Please design the nut that locks an M8 stop screw on the end of a pneumatic actuator and covers it against water. Take the nut's seat as Z = 0.

The screw stands 4.5 to 9.8 mm above the seat, depending on how the stop is set, and the nut must clamp at every setting. Beneath it an 8 x 2 O-ring lies in a recess 13 mm across and 1.6 deep. The nut squeezes this ring, which holds back air at up to 8.4 bar that creeps along the thread. The boss around the recess is flat to about 24 mm across. The nut may stand up to 29 mm high. Fitters have ordinary open-ended spanners. We need 20,000 a year.

A blind nut closes the thread to water and leaves the O-ring as the only seal. I turn it from 6061-T6 bar, mill the flats, tap it and anodise it.

The thread is 13.3 mm deep. The longest screw setting needs 9.8, so the nut always reaches its seat before the screw reaches the end of the thread. At the shortest setting 4.5 mm of screw lies in the nut, about 3 turns after the chamfers, which will do for a lock nut that does not carry the piston's push.

The base is 25 mm across, so it covers the 13 mm recess and bears on the flat around it. Above a collar 3.3 mm high, two flats take a 13 mm spanner and leave 2.5 mm of wall beside the thread. The body tapers to a tip of 6 mm radius at 18 mm, about 1.5 mm beyond the drill's point.

The model, in CadQuery:

```python
"""Cone nut."""

import cadquery as cq
from math import acos, atan2, cos, degrees, hypot, radians, sin, tan

M8 = (8, 1.25, 6.8)
THREAD_CHAMFER, DRILL_POINT = 0.3, 140
CONE_D, CONE_L, CONE_TIP_R, CONE_EDGE = 25, 18, 6, 0.3
CONE_FLATS, CONE_COLLAR, CONE_ROOT_R = 13, 3.3, 0.8
CONE_DEPTHS = (13.3, 15.2)  # takes 4.5 to 10 of the stop screw, as that is set, short of the tap's lead


def slope(angle):
    return tan(radians(angle))


def polar(radius, angle):
    return radius * cos(radians(angle)), radius * sin(radians(angle))


def tapped_hole(thread, depths, point=DRILL_POINT):
    """A blind tapped hole with its chamfer, going up from z = 0."""
    (major, _, drill), (tapped, drilled) = thread, depths
    tip = drill / 2 / slope(point / 2)
    return (
        cq.Workplane("XZ")
        .polyline([(0, 0), (major / 2 + THREAD_CHAMFER, 0), (major / 2, THREAD_CHAMFER), (major / 2, tapped),
                   (drill / 2, tapped), (drill / 2, drilled), (0, drilled + tip)])
        .close()
        .revolve(360, (0, 0, 0), (0, 1, 0))
    )


def cone_tangent():
    """Radius and height at which the cone's flank runs into its round tip."""
    run, rise = CONE_D / 2, CONE_L - CONE_TIP_R - CONE_EDGE
    r, z = polar(CONE_TIP_R, degrees(acos(CONE_TIP_R / hypot(run, rise)) - atan2(rise, run)))
    return r, CONE_L - CONE_TIP_R + z


# the angle from the tip's centre to the flank's tangent point, for the middle of the arc
tangent_r, tangent_z = cone_tangent()
tangent_angle = degrees(atan2(tangent_z - (CONE_L - CONE_TIP_R), tangent_r))
mid_r, mid_z = polar(CONE_TIP_R, (tangent_angle + 90) / 2)

nut = (
    cq.Workplane("XZ")
    .moveTo(0, 0)
    .lineTo(CONE_D / 2 - CONE_EDGE, 0)
    .lineTo(CONE_D / 2, CONE_EDGE)
    .lineTo(tangent_r, tangent_z)
    .threePointArc((mid_r, CONE_L - CONE_TIP_R + mid_z), (0, CONE_L))
    .close()
    .revolve(360, (0, 0, 0), (0, 1, 0))
)

# spanner flats
flats = (
    cq.Workplane("YZ")
    .pushPoints([(s * (CONE_FLATS + CONE_D) / 2, CONE_COLLAR + CONE_L / 2) for s in (-1, 1)])
    .rect(CONE_D, CONE_L)
    .extrude(CONE_D, both=True)
    .edges("|X")
    .fillet(CONE_ROOT_R)
)

result = nut.cut(flats).cut(tapped_hole(M8, CONE_DEPTHS))
```
